Four servo motors sit in a robot's elbow and need a removable, dust-tight and washable enclosure.

Datum: elbow axis at the robot's middle plane; x forward, y left, z up.
- The housing ends on an upright plane, 65 mm from the datum, turned 53° from the x direction about z.
- It has nine M6 threads. Along the plane and in z they lie at (200, 258), (200, 172), (205, 78), (203, −74), (40, −101), (−112, −50), (−136, 122), (−70, 314) and (70, 308).
- A foam gasket there is squeezed to 1.6 mm on washers 11 mm across.
- One motor, 130 mm square, lies on the elbow axis and ends at y = 188.
- Three motors, 80 mm square, end at x = −83. Their centres (y, z) are (129, 247), (14, 255) and (29, 126).
- Plugs and cable bends need room behind every motor.
- It moves with the arm, so mass counts.

Quantity: 1,500 a year.

Mass on a moving elbow points to aluminium, and the shape is a deep double bulge, so the cover is sand cast in A356 with a 5 mm wall and one core. It parts at its rim, except at the rear right edge, behind the small motors. There the wall swells about 2 mm beyond the rim and is widest some 15 mm out from it, so the mould's parting line must step out to that widest line. Then everything draws square to the joint plane.

One lobe follows the large motor out to the left; the other covers the three small ones. A single box round all four would enclose much empty room. The valley between the lobes is partly filled, to keep it shallow.

The nine screws sit in open flutes in the outside wall, not on an outer flange, which would widen the elbow. Each flute widens outward by 1.5° so that it leaves the mould. Its floor is 6.4 mm thick, so short M6 × 16 screws suffice. Inside, a boss of 12 mm radius follows each flute and gives the 11 mm washer a full seat. Only the rim, the screw seats and the holes are machined; the rest is painted as cast.

The part in build123d (millimetres):

```python
"""Elbow cover."""

import math
from collections import namedtuple
from functools import cache
from build123d import *

Pocket = namedtuple("Pocket", "name way mouth floor outline lead turn", defaults=(0, 0))
Holes = namedtuple("Holes", "name kind way level spots d depth turn lean", defaults=(0, 0))  # drill, tap, port, ream; flat: a counterbore that rises from level; turned about Z or leaned about Y
Groove = namedtuple("Groove", "name way level outline width depth turn", defaults=(0,))
PITCH = {3: 0.5, 4: 0.7, 5: 0.8, 6: 1, 8: 1.25, 10: 1.5, 12: 1.75, 16: 2}
PORT_PITCH = {10: 1, 16: 1.5}
TAP_DRILL = {3: 2.5, 4: 3.3, 5: 4.2, 6: 5, 8: 6.8, 10: 8.5, 12: 10.2, 16: 14}
CLEAR = {3: 3.4, 4: 4.5, 5: 5.5, 6: 6.6, 8: 9, 10: 11, 12: 13.5, 16: 18}
DRILL_POINT = 140
STOCK = 3  # machining stock on castings
DRAFT = 1.5


def polar(radius, angle, about=(0, 0)):
    return about[0] + radius * math.cos(math.radians(angle)), about[1] + radius * math.sin(math.radians(angle))


def disc(diameter, at=(0, 0)):
    return [(*at, diameter / 2)]


def oblong(u0, u1, v0, v1, r):
    return [(u1 - r, v0 + r, r), (u1 - r, v1 - r, r), (u0 + r, v1 - r, r), (u0 + r, v0 + r, r)]


def grown(outline, by):
    return [(u, v, r + by) for u, v, r in outline]


def sense(way):
    return -1 if way[0] == "-" else 1


def facing(name, way, level, outline, turn=0):
    return Pocket(name, way, level + 3 * STOCK * sense(way), level, outline, 0, turn)


GASKET = 1.6
COVER_WALL = 5
ELBOW_PARTING = -66
ELBOW_FRONT = 175
MOTOR_WALL = 122
UPPER_ROWS = [(-181, -42, 196, 76, 218, 128), (-168, -64, 203, 68, 252, 124), (-142, -82, 206, 60, 303, 122), (-112, -86, 207, 56, 326, 124), (-60, -86, 208, 56, 329, 136), (75, -86, 208, 56, 330, 160), (ELBOW_FRONT - 20, -86, 208, 56, 330, 160)]  # x, right, left, low, high, chin
LOBE_ROWS = [(-84, 92, -140, -112, 128), (ELBOW_PARTING, 95, -150, -120, 132), (204, 87, -143, -111, 117), (236, 42, -137, -105, 100), (246, 24, -130, -98, 92), (251, 10, -116, -86, 80)]  # y, front, rear, low, high
WAIST, WAIST_Y = oblong(-134, 84, 45, 165, 14), 191  # fills the groove between the two lobes
SEAM_ANGLE, SEAM_OUT = 53, 65  # the cover parts on an upright plane, turned so far from the arm
SEAM_FLUTES = [(200, 258, 0), (200, 172, 0), (205, 78, 0), (203, -74, 0), (40, -101, -90), (-112, -50, 200), (-136, 122, 180), (-70, 314, 90), (70, 308, 80)]
SEAM_SCREWS = [flute[:2] for flute in SEAM_FLUTES]
SEAM_SEATS = Holes("screw seats", "flat", "+Y", SEAM_OUT + 8, SEAM_SCREWS, 14, 3)
SEAM_FIELD = oblong(-185, 260, -135, 355, 40)
ELBOW_COVER_CUTS = [  # the cover's own y is square to the seam
    facing("joint face", "-Y", SEAM_OUT + GASKET, SEAM_FIELD),
    Holes("cover screws", "drill", "+Y", SEAM_SEATS.level, SEAM_SCREWS, CLEAR[6], 8),
    SEAM_SEATS,
]


def point(way, u, v, w):
    return Vector({"X": (w, u, v), "Y": (u, w, v), "Z": (u, v, w)}[way[-1]])


def plane_at(way, level=0, at=(0, 0)):
    """The plane at that level, looking that way."""
    return Plane(point(way, *at, level), point(way, 1, 0, 0), point(way, 0, 0, sense(way)))


def corner_arcs(outline):
    """For each corner disc: the angles at which the band meets it and leaves it."""
    leaves = []
    for (u, v, r), (s, t, q) in zip(outline, outline[1:] + outline[:1]):
        leaves.append(math.degrees(math.atan2(t - v, s - u) - math.acos((r - q) / math.hypot(s - u, t - v))))
    return [(leaves[k - 1], leaves[k - 1] + (leaves[k] - leaves[k - 1]) % 360) for k in range(len(outline))]


def sketch_of(outline, way="Z", level=0):
    """The face inside an outline."""
    if len(outline) == 1:
        return Face(Wire.make_circle(outline[0][2], plane_at(way[-1], level, outline[0][:2])))
    arcs = [[point(way, *polar(r, a, (u, v)), level) for a in (start, (start + end) / 2, end)] for (u, v, r), (start, end) in zip(outline, corner_arcs(outline))]
    return Face(Wire([edge for arc, after in zip(arcs, arcs[1:] + arcs[:1]) for edge in (Edge.make_three_point_arc(*arc), Edge.make_line(arc[2], after[0]))]))


def prism(outline, way, start, end, mode=Mode.ADD):
    return extrude(sketch_of(outline, way, start), end - start, dir=point(way, 0, 0, 1), mode=mode)


def turned(profile, way="Z", at=(0, 0), mode=Mode.ADD):
    """Revolves a profile of (radius, level) about an axis through at."""
    half = Face(Wire.make_polygon([point(way, at[0], at[1] - r, w) for r, w in profile]))
    return revolve(half, Axis(point(way, *at, 0), point(way, 0, 0, 1)), mode=mode)


def lofted(rows, way, mode=Mode.ADD, ruled=True):
    return loft([sketch_of(outline, way, level) for level, outline in rows], ruled=ruled, mode=mode)


def drafted(outline, way, parting, *ends, edge=0, mode=Mode.ADD):
    """A boss that is widest at the parting and leans in toward each end, where its edge is rounded off."""
    rows = [(parting, outline)]
    for end in ends:
        lean, back = abs(end - parting) * math.tan(math.radians(DRAFT)), math.copysign(edge, parting - end)
        for angle in (0, 30, 60, 90) if edge else (90,):
            across, along = polar(1, angle)
            rows.append((end + back * (1 - along), grown(outline, -lean - edge * (1 - across))))
    return lofted(sorted(rows), way, mode)


def eased(rows, count=16):
    """Rows at even steps, on curves that pass through the given ones and never overshoot them."""
    rates = [[(v - u) / (b[0] - a[0]) for u, v in zip(a, b)] for a, b in zip(rows, rows[1:])]
    slopes = [rates[0], *([2 * p * q / (p + q) if p * q > 0 else 0 for p, q in zip(a, b)] for a, b in zip(rates, rates[1:])), rates[-1]]
    out = []
    for i in range(count):
        s = rows[0][0] + i * (rows[-1][0] - rows[0][0]) / (count - 1)
        k = min(sum(r[0] <= s for r in rows), len(rows) - 1) - 1
        h = rows[k + 1][0] - rows[k][0]
        t = (s - rows[k][0]) / h
        out.append([(1 + 2 * t) * (1 - t) ** 2 * a + t * (1 - t) ** 2 * h * p + t * t * (3 - 2 * t) * b + t * t * (t - 1) * h * q for a, b, p, q in zip(rows[k], rows[k + 1], slopes[k], slopes[k + 1])])
    return out


def pitch_of(holes):
    return (PORT_PITCH if holes.kind == "port" else PITCH)[holes.d]


def hole_sizes(holes):
    """Drill diameter, drilled depth, and the depth that is tapped or reamed."""
    if holes.kind == "tap":
        return TAP_DRILL[holes.d], holes.depth + 3 * pitch_of(holes), holes.depth
    if holes.kind == "port":
        return holes.d - pitch_of(holes), holes.depth + 4, min(holes.depth, round(1.6 * holes.d))
    if holes.kind == "ream":
        return holes.d - 0.2, holes.depth + 1.5, holes.depth
    return holes.d, holes.depth, 0


def cutter_of(cut):
    """The room that one machined feature takes out."""
    s = sense(cut.way)
    with BuildPart() as room:
        if isinstance(cut, Pocket) and cut.lead:
            (u, v, r), = cut.outline
            turned([(0, cut.floor), (r, cut.floor), (r, cut.mouth - s * cut.lead), (r + cut.lead + 0.2, cut.mouth + s * 0.2), (0, cut.mouth + s * 0.2)], cut.way, (u, v))
        elif isinstance(cut, Pocket):
            prism(cut.outline, cut.way, cut.floor, cut.mouth + s * 0.1)
        elif isinstance(cut, Groove):
            prism(grown(cut.outline, cut.width / 2), cut.way, cut.level - s * cut.depth, cut.level + s * 0.1)
            prism(grown(cut.outline, -cut.width / 2), cut.way, cut.level - s * cut.depth, cut.level + s * 0.1, Mode.SUBTRACT)
        elif cut.kind == "flat":
            prism(disc(cut.d), cut.way, cut.level, cut.level + s * cut.depth)
        else:
            drill, deep, sized = hole_sizes(cut)
            tip = deep + drill / 2 / math.tan(math.radians(DRILL_POINT / 2))
            wall = [(cut.d / 2, -0.1), (cut.d / 2, sized), (drill / 2, sized)] if sized else [(drill / 2, -0.1)]
            turned([(r, cut.level - s * w) for r, w in [(0, -0.1), *wall, (drill / 2, deep), (0, tip)]], cut.way)
    return [Rot(0, getattr(cut, "lean", 0), cut.turn) * Pos(point(cut.way, *at, 0)) * room.part.solid() for at in getattr(cut, "spots", [(0, 0)])]


def machine(cuts):
    """Takes faces, seats, grooves and holes out of the piece that is being built."""
    for kind in ((Pocket, Groove), Holes):
        rooms = [room for cut in cuts if isinstance(cut, kind) for room in cutter_of(cut)]
        if rooms:
            add(rooms, mode=Mode.SUBTRACT)


def block(x0, x1, y0, y1, z0, z1, mode=Mode.ADD):
    return extrude(Face(Wire.make_polygon([(x0, y0, z0), (x1, y0, z0), (x1, y1, z0), (x0, y1, z0)])), z1 - z0, dir=(0, 0, 1), mode=mode)


def casting(skin, room, cuts):
    """A hollow casting, machined."""
    with BuildPart() as piece:
        add(skin)
        add(room, mode=Mode.SUBTRACT)
        machine(cuts)
    return piece.part


def elbow_section(right, left, low, high, chin):
    r = max(ELBOW_PARTING - right, 20)
    return [(right + r, low + r, r), (70, low + 46, 40), (left - 35, chin, 35), (left - 35, high - 66, 35), (70, high - 45, 40), (right + r, high - r, r)]


def lobe_section(front, rear, low, high):
    return [(front - 24, low + 24, 24), (front - 24, high - 24, 24), (rear + 34, 0.62 * high - 22, 34), (rear + 72, low + 50, 44)]


SEAM = Rot(0, 0, SEAM_ANGLE)


@cache
def elbow_shape(wall):
    """Housing and cover as one body, or the room inside them."""
    with BuildPart() as shape:
        lofted([(row[0] + wall, grown(elbow_section(*row[1:]), -wall)) for row in eased(UPPER_ROWS, 34)], "X", ruled=False)
        if wall:
            block(-200, MOTOR_WALL - STOCK, -100, 220, 40, 340, Mode.INTERSECT)
        first, last = LOBE_ROWS[0][0], LOBE_ROWS[-1][0]
        lofted([(y + wall * ((y == first) - (y > last - 30)), grown(lobe_section(*sizes), -wall)) for y, *sizes in LOBE_ROWS], "Y")
        drafted(grown(WAIST, -wall), "Y", 30, WAIST_Y - wall)
    return shape.part


def flutes(r, start, end):
    """The cover's screw flutes, or the bosses round them; they widen from start to end."""
    shapes = []
    for u, z, away in SEAM_FLUTES:
        outline = [(u, z, r), (*polar(24, away, (u, z)), r + 3)]
        with BuildPart() as flute:
            lofted([(start, outline), (end, grown(outline, abs(end - start) * math.tan(math.radians(DRAFT))))], "Y")
        shapes.append(flute.part)
    return shapes


@cache
def elbow_cover_skin():
    with BuildPart() as skin:
        add(SEAM.inverse() * elbow_shape(0))
        block(-400, 400, -400, SEAM_OUT + GASKET - 2, -200, 400, Mode.SUBTRACT)
        add(flutes(7.5, SEAM_SEATS.level + 1, SEAM_OUT + 220), mode=Mode.SUBTRACT)
    return skin.part


@cache
def elbow_cover_room():
    with BuildPart() as room:
        add(SEAM.inverse() * elbow_shape(COVER_WALL))
        block(-400, 400, -400, SEAM_OUT - 4, -200, 400, Mode.SUBTRACT)
        add(flutes(12, SEAM_OUT - 6, SEAM_OUT + 220), mode=Mode.SUBTRACT)
    return room.part


@cache
def make_elbow_cover():
    return casting(elbow_cover_skin(), elbow_cover_room(), ELBOW_COVER_CUTS)


result = make_elbow_cover()
```
